- With the power off, a person turns this button by a quarter turn to lift a pilot valve's plunger, and it must stay there.
- Distances are along the button's axis, from the plunger's axis, which it crosses at right angles.
- Plunger: 8 mm across. Closed, its end face lies 1.5 mm to one side of the button's axis. It must lift 1.4 mm. A nozzle up to 3.4 mm across stands under its middle.
- Housing: 6 mm bore from 2 to 19.8 mm; outer face at 22 mm. The mouth is a pocket of 5.2 mm radius, open over a quarter turn, whose end walls suit a pointer 2 mm wide. Seen from outside, the quarter runs clockwise from square to the plunger's travel round to the way it lifts.
- A 1.5 mm pin can cross the bore's edge at 15 mm, centred 2.9 mm from the axis.
- The bore sees air at up to 8 bar and must not leak.
- Off and on must be visible. Pump rooms are hosed down.
- Two per valve: 6,000 a year.

The button is a small cam with a handle. Its shank is 2.95 mm in radius. A flat at the tip, 1 mm from the axis, leaves the closed plunger free by 0.5 mm. Turned by 90°, the full radius lifts it, and the plunger presses the shank to the far side of its bore. The shank has 3 − 2.95 = 0.05 mm of play all round, so resting on the bore it lifts 2.95 − 0.05 − 1.5 = 1.4 mm. A radius of 2.9 mm would have 0.1 mm of play and lift only 2.9 − 0.1 − 1.5 = 1.3 mm, 0.1 mm short. The tip ends 2.2 mm short of the plunger's axis, so it clears the nozzle.

Acetal slides easily. At 6,000 a year it is moulded, in red so that it is found quickly.

- An O-ring groove seals the shank, and the ring's friction holds the setting.
- Air pushes the button out with 0.8 × 28.3 = 22.6 N. A second groove takes the cross pin that keeps it in.
- A lug, 2 mm wide, runs in the pocket. It stops the turn at off and on, and points to which is set.
- The head is 8.5 mm across and has a 1.2 mm screwdriver slot. A side pocket cores out the thick neck.

The part in CadQuery (millimetres):

```python
"""Override."""

import cadquery as cq

LEFT = (-1, 0, 0)
UP = (0, 0, 1)
BLOCK_TOP = 22
OVERRIDE_R = 2.95  # lifts the plunger fully even when pressed to the far side of the 6 mm bore
OVERRIDE_TIP = 2.2
OVERRIDE_FLAT = 1
BUTTON_D = 8.5
BUTTON_H = 6
POINTER_R, POINTER_W, POCKET_FLOOR = 5, 2, BLOCK_TOP - 2.2  # a lug under the button stops it at off and on
OVERRIDE_GROOVES = [(4.5, 9, 1.4), (4.2, 14.1, 1.8)]  # O-ring; keeper pin


def ring(bore, outside, length, z=0):
    return cq.Workplane("XY", origin=(0, 0, z)).circle(outside / 2).circle(bore / 2).extrude(length)


r, top = OVERRIDE_R, BLOCK_TOP + BUTTON_H

# the lug points across the plunger's travel for off, and the way the plunger lifts (-Y) for on
lug_z = POCKET_FLOOR + 0.2
lug = (
    cq.Workplane("XY", origin=(0, 0, lug_z))
    .circle(POINTER_R)
    .extrude(BLOCK_TOP - lug_z)
    .intersect(
        cq.Workplane("XY", origin=(0, 0, lug_z))
        .box(BUTTON_D, POINTER_W, BLOCK_TOP - lug_z, centered=(False, True, False))
    )
)

override = (
    cq.Workplane("XZ")
    .polyline([
        (0, OVERRIDE_TIP),
        (r, OVERRIDE_TIP),
        (r, BLOCK_TOP),
        (BUTTON_D / 2, BLOCK_TOP),
        (BUTTON_D / 2, top - 0.3),
        (0, top),
    ])
    .close()
    .revolve(360, (0, 0), (0, 1))
    .edges(cq.selectors.NearestToPointSelector((0, 0, top - 0.3)))
    .fillet(1)
    .union(lug)
)

for root, z, width in OVERRIDE_GROOVES:
    override = override.cut(ring(root, root + 12, width, z))

# its edge lifts the plunger
override = override.cut(
    cq.Workplane("XY", origin=(0, -OVERRIDE_FLAT - r, OVERRIDE_TIP))
    .box(2 * r, 2 * r, 2.8, centered=(True, True, False))
)
override = override.cut(cq.Workplane("XY", origin=(0, 0, top)).box(BUTTON_D, 1.2, 4))

# cores out the neck
override = override.cut(
    cq.Workplane(cq.Plane(origin=(1, 0, POCKET_FLOOR - 0.4), xDir=UP, normal=LEFT))
    .slot2D(4.6, 1.5)
    .extrude(r + 1, taper=-3)
)

result = override
```
